On a robot's push rods, each eye holds two ball bearings side by side on a 7.99 mm pin, and something must keep the eye away from the link beside it. There are two sizes of pair: 8 × 22 mm bearings, 14 mm wide together, with a rod lock nut 20.8 mm across corners, and 8 × 19 mm bearings, 12 mm wide together, with a nut 18.5 mm across corners. The nut is centred on the pair and can stop at any angle, yet must stay 1 mm off the link. Only the inner rings may be touched; the outer ring's face begins at 16 mm diameter on the smaller bearing, and the seal that moves with it begins at 12 mm but stands 0.2 mm back from the faces. The stack is clamped by an M8 nut, and one part should serve all six places, 1,800 a year.

The lock nut's corners fix the length. Counted from the larger pair's face, the spacer must be 10.4 + 1 - 7 = 4.4 mm long. For the smaller pair it is 9.25 + 1 - 6 = 4.25 mm. One length of 4.5 mm serves both.

The outside diameter is 13 mm. That covers nearly all of the inner rings' faces and stays 1.5 mm inside the smaller bearing's outer ring. It reaches 0.5 mm over that bearing's seal, but with 0.2 mm of air between them, so nothing rubs as the rod swings.

The bore is 8.1 mm. It slips over the pin by hand, and the bearings and the link do the locating.

At this size it is a simple ring parted off from bar on a lathe. Stainless 303 cuts freely and needs no plating, which would add to the length. All edges have a 0.3 mm chamfer, so no burr can hold the faces apart when the nut clamps them.

The part in build123d (millimetres):

```python
"""Eye spacer."""

from build123d import *

SLEEVE_PLAY, SLEEVE_EDGE = 0.1, 0.3  # of the spacers
EYE_SPACER = 4.5
PIN_HEAD_D = 13
PIN_D = 8


class Turned(BasePartObject):
    """A body of revolution about z, from its half section as (diameter, z)."""

    def __init__(self, section, mode=Mode.ADD):
        with BuildPart() as body:
            with BuildSketch(Plane.XZ):
                Polygon(*[(d / 2, z) for d, z in section], align=None)
            revolve(axis=Axis.Z)
        super().__init__(body.part, mode=mode)


def ring(bore, outside, low, high, mode=Mode.ADD):
    Turned([(bore, low), (outside, low), (outside, high), (bore, high)], mode)


bore = PIN_D + SLEEVE_PLAY
outside = PIN_HEAD_D
length = EYE_SPACER

with BuildPart() as part:
    ring(bore, outside, 0, length)
    chamfer(part.edges().filter_by(GeomType.CIRCLE), SLEEVE_EDGE)

result = part.part
```
